- Steadies the lower, slack run of a roller chain between two shafts 311 mm apart.
- Datum: the inner face of an upright 5 mm steel web, midway between the shafts at their height; y away from the web, z up.
- Chain: 08B, centred at y 27, 14.6 mm wide over its plates. The plates' lower edges run at z −44.5.
- The web has two upright slots, 5.5 × 11.5 mm, at x ±18, centred at z −58.7. M5 × 20 screws pass through from outside.
- The chain moves at 40 mm/s, in both directions, for a few seconds per lift. It gets no regular oil.
- As the shoe wears, it has to be set upward against the chain.

A slow, lightly loaded chain needs a sliding block rather than a sprung tensioner. Acetal slides on steel without oil, so a plain piece of it is enough.

It is 60 mm long and 32 mm high, and reaches 39 mm from the web: 4.7 mm past the chain's outer plates. Both upper ends have a 3 mm bevel, because the chain enters from either side. Those bevels run the full width, so the piece can be sawn from a bevelled strip and needs no milling.

Two M5 threads, 36 mm apart and 20 mm deep, face the web. The screws enter them by 15 mm and clamp the block. The threads lie 2 mm below the slots' middle when the top just meets the chain. That leaves 5 mm of upward adjustment and 1 mm down.

The model, in build123d:

```python
"""Chain shoe. Is pushed up in its slots against the slack run, and clamped.

Drawn with y up: z = 0 bears on the web, the block runs toward -z, and the origin is midway between the threads.
"""

from build123d import *

ENDS = (-1, 1)  # rear, front
SHOE_L, SHOE_W, SHOE_H, SHOE_PITCH = 60, 39, 32, 36  # length along the chain, reach from the web, height, and pitch of the threads


def circles(points, diameter, mode=Mode.SUBTRACT):
    """Circles at the points, in the open sketch."""
    with Locations(*points):
        Circle(diameter / 2, mode=mode)


SHOE_THREAD = 20


def shoe_outline():
    with BuildSketch() as outline:
        Rectangle(SHOE_L, SHOE_H)
        chamfer(outline.vertices().group_by(Axis.Y)[-1], 3)
    return outline.sketch


with BuildPart() as shoe:
    extrude(shoe_outline(), amount=-SHOE_W)
    with BuildSketch():
        circles([(e * SHOE_PITCH / 2, 0) for e in ENDS], 5, Mode.ADD)
    extrude(amount=-SHOE_THREAD, mode=Mode.SUBTRACT)

result = shoe.part
```
